The last reduction before a helicopter's rotor needs a driving pinion. It hangs on the lower, free end of an upright 8 mm shaft, below the shaft's bottom bearing.

Heights are from the shaft's lower end.
- Main wheel: acetal, 72 teeth, module 1.25, 55 mm away, teeth from 11 to 31.
- Bearing: 688, lower face at 41. Only its inner ring, about 10.5 mm across, may be touched; the part holds the shaft endwise against it.
- Torque 2.9 N m at 6,500 rpm, always one way.
- The shaft is slim and bends under the tooth force in every turn, so whatever secures the pinion must not weaken it where it bends.
- It must come off downward for repair.
- Dust, no oil bath. Quantity: 10 a year.

At 55 mm from a 72-tooth wheel the pinion has 16 teeth. They carry 2.9 / 0.010 = 290 N, which in 42CrMo4 means about 40 MPa at the root. I make them 22 mm wide, 1 mm beyond the wheel at each end.

Fastening decides the shape. The tooth force acts at mid-height and bends the shaft from there up to the bearing. Below the teeth the shaft carries no bending, so I run the hub down to the shaft's end and put a 3 mm cross pin 5 mm above it. The pin sees 2.9 / 0.008 = 360 N at each side, or 51 MPa in shear.

Above the teeth, a 16 mm sleeve fills the way to the bearing and ends in a 10.5 mm foot for the inner ring. Both hubs are slimmer than the tooth roots, so the hob runs out freely.

The model, in CadQuery:

```python
"""Lay pinion. Pinned below its teeth, where the layshaft carries no bending."""

from math import acos, cos, pi, radians, sin, tan
import cadquery as cq

LEAD_IN = 0.3
DRIVE_MODULE = 1.25
LAY_PINION_TEETH = 16
BACKLASH = 0.08
LAY_D = 8
LAY_Z = 171
LAY_PINS = (176, 347)
MAIN_GEAR_Z = 182
MAIN_GEAR_W = 20
LOWER_BLOCK_Z = 212


def polar(r, angle):
    return r * cos(radians(angle)), r * sin(radians(angle))


def flank(teeth, module, backlash):
    """Radius and half angle of an involute tooth at its foot, its middle and its tip."""
    pitch_r, pressure = teeth * module / 2, radians(20)
    base_r = pitch_r * cos(pressure)
    foot, tip = max(base_r, pitch_r - 1.25 * module), pitch_r + module
    involute = lambda a: tan(a) - a
    half = lambda r: (pi * module / 2 - backlash) / (2 * pitch_r) + involute(pressure) - involute(acos(base_r / r))
    return [(r, half(r) * 180 / pi) for r in (foot, (foot + tip) / 2, tip)]


def toothed(teeth, low, high, module=1, backlash=BACKLASH):
    """A spur gear with a tooth on +x."""
    side, root_r, step = flank(teeth, module, backlash), (teeth / 2 - 1.25) * module, 360 / teeth
    (foot_r, foot), (middle_r, middle), (tip_r, tip) = side
    gear = cq.Workplane("XY", origin=(0, 0, low)).moveTo(*polar(root_r, -foot))
    for mid in (k * step for k in range(teeth)):
        if foot_r > root_r:
            gear = gear.lineTo(*polar(foot_r, mid - foot))
        gear = (
            gear.threePointArc(polar(middle_r, mid - middle), polar(tip_r, mid - tip))
            .threePointArc(polar(tip_r, mid), polar(tip_r, mid + tip))
            .threePointArc(polar(middle_r, mid + middle), polar(foot_r, mid + foot))
        )
        if foot_r > root_r:
            gear = gear.lineTo(*polar(root_r, mid + foot))
        gear = gear.threePointArc(polar(root_r, mid + step / 2), polar(root_r, mid + step - foot))
    return gear.close().extrude(high - low)


top, low = LOWER_BLOCK_Z - LAY_Z, MAIN_GEAR_Z - 1 - LAY_Z

pinion = (
    cq.Workplane("XY")
    .circle(16 / 2)
    .extrude(top - 1)
    .faces("<Z or >Z")
    .edges()
    .chamfer(LEAD_IN)
    .faces(">Z")
    .workplane()
    .circle(10.5 / 2)
    .extrude(1)
    .union(toothed(LAY_PINION_TEETH, low, low + MAIN_GEAR_W + 2, DRIVE_MODULE))
)

# A bore with a lead-in.
pinion = (
    pinion.faces(">Z")
    .workplane()
    .hole(LAY_D)
    .faces(">Z")
    .edges(cq.selectors.RadiusNthSelector(0))
    .chamfer(LEAD_IN)
)

cross_hole = cq.Workplane("YZ", origin=(0, 0, LAY_PINS[0] - LAY_Z)).circle(3 / 2).extrude(16 / 2, both=True)

result = pinion.cut(cross_hole)
```
